A linear stage needs a roof over its rails and moving carriage. Heights are from the stage's mounting face; x runs along the travel and y across it, from the stage's middle.

- It rests only on two end plates: seats at z = 55, 106 mm wide, from x = ±311 to ±323, with M3 threads at x = ±317, y = ±40. Caps close over them with a ceiling at z = 58.5.
- The carriage runs beneath, with its top at z = 54 and sides at y = ±55.5. Its wings pass out sideways below z = 42.
- A saddle passes outside, with its underside at z = 60 and inner faces at y = ±63.5.
- On two stages of three, a sealing band lies against each side at y = ±62.5, up to z = 53. It is held by a rubber magnet strip 3.8 mm high and 3.5 mm deep, centred at z = 50.
- It carries only its own weight, and must never touch the carriage.
- The motor beneath runs on up to 330 V, and the roof is earthed only through its four screws into the end plates.
- 180 a year.

The roof spans 634 mm between its screws with 1 mm of air above the carriage. A flat 3 mm aluminium sheet would sag about 1.1 mm and touch. I turn the sides down to z = 43, 6 mm thick. The same 3 mm top then sags about 0.06 mm, and the wings still pass 1 mm below the edges.

The sides also hold the magnet strips. A groove 4 mm high and 3.7 mm deep leaves room for glue and 2.3 mm of wall behind it.

The section is constant, and 180 pieces use about 116 m a year, so I extrude it in 6063. What remains is sawing to 645 mm, four countersunk M3 holes and anodising. The countersinks are masked for it, because bare metal under the heads earths the cover. The heads must sit flush because the caps' ceiling is only 0.5 mm above the 58 mm top. All three covers have the grooves, so one section serves every stage.

The usual straightness of an extrusion, 1.5 mm a metre, is not enough here. It allows 0.97 mm of bow in 645 mm, and with the sag a cover bowed downward would come 1.03 mm down and touch the carriage. Sideways the same bow would leave 0.03 mm of the 1 mm to the carriage within and to the saddle outside, and the section's width tolerance uses that up. The order must hold the underside flat and the sides straight, each within 0.5 mm. That leaves 0.44 mm of air above the carriage, and 0.5 mm beside it for the width tolerance.

The model, in OpenSCAD:

```openscad
// Cover.

$fn = 96;
eps = 0.01;

BASE_L = 622;
BASE_W = 125;
END = BASE_L / 2;
SIDE = BASE_W / 2;
GROOVE_W = 4;
COVER_L = 645;
COVER_TOP = 58;
COVER_T = 3;
COVER_EDGE_Z = 43;
COVER_SIDE_T = 6;
COVER_GROOVE_Z = 48;
COVER_GROOVE_DEPTH = 3.7;
COVER_SCREW_Y = 40;
END_PLATE_T = 12;
CLEAR = 3.4;  // M3 clearance hole
HEAD = 6.72;  // M3 ISO10642 head
EDGE_R = 0.5;
BOTH = [-1, 1];

FIXING_X = END + END_PLATE_T / 2;

groove_y = SIDE - COVER_GROOVE_DEPTH;
inner_y = SIDE - COVER_SIDE_T;

// The half outline, closed by its mirror image.
function symmetric(half) = concat(
    half,
    [for (i = [len(half) - 1 : -1 : 0]) [-half[i][0], half[i][1]]]
);

// Points of a quarter circle, from +x to +y.
function corner_arc(x, y, r) =
    [for (i = [0 : $fn / 4]) [x + r * cos(i * 360 / $fn), y + r * sin(i * 360 / $fn)]];

module profile() {
    polygon(symmetric(concat(
        [
            [inner_y, COVER_TOP - COVER_T],
            [inner_y, COVER_EDGE_Z],
            [SIDE, COVER_EDGE_Z],
            [SIDE, COVER_GROOVE_Z],
            [groove_y, COVER_GROOVE_Z],
            [groove_y, COVER_GROOVE_Z + GROOVE_W],
            [SIDE, COVER_GROOVE_Z + GROOVE_W]
        ],
        corner_arc(SIDE - EDGE_R, COVER_TOP - EDGE_R, EDGE_R)
    )));
}

// Cutter for a countersunk hole, with its rim at z = 0.
module countersink(head, clear, depth) {
    rim = head / 2;
    hole = clear / 2;
    rotate_extrude()
        polygon([
            [0, eps], [rim, eps], [rim, 0], [hole, hole - rim],
            [hole, -depth - eps], [0, -depth - eps]
        ]);
}

difference() {
    rotate([90, 0, 90])
        linear_extrude(height = COVER_L, center = true)
            profile();

    // under the caps
    for (s = BOTH, e = BOTH)
        translate([e * FIXING_X, s * COVER_SCREW_Y, COVER_TOP])
            countersink(HEAD, CLEAR, COVER_T);
}
```
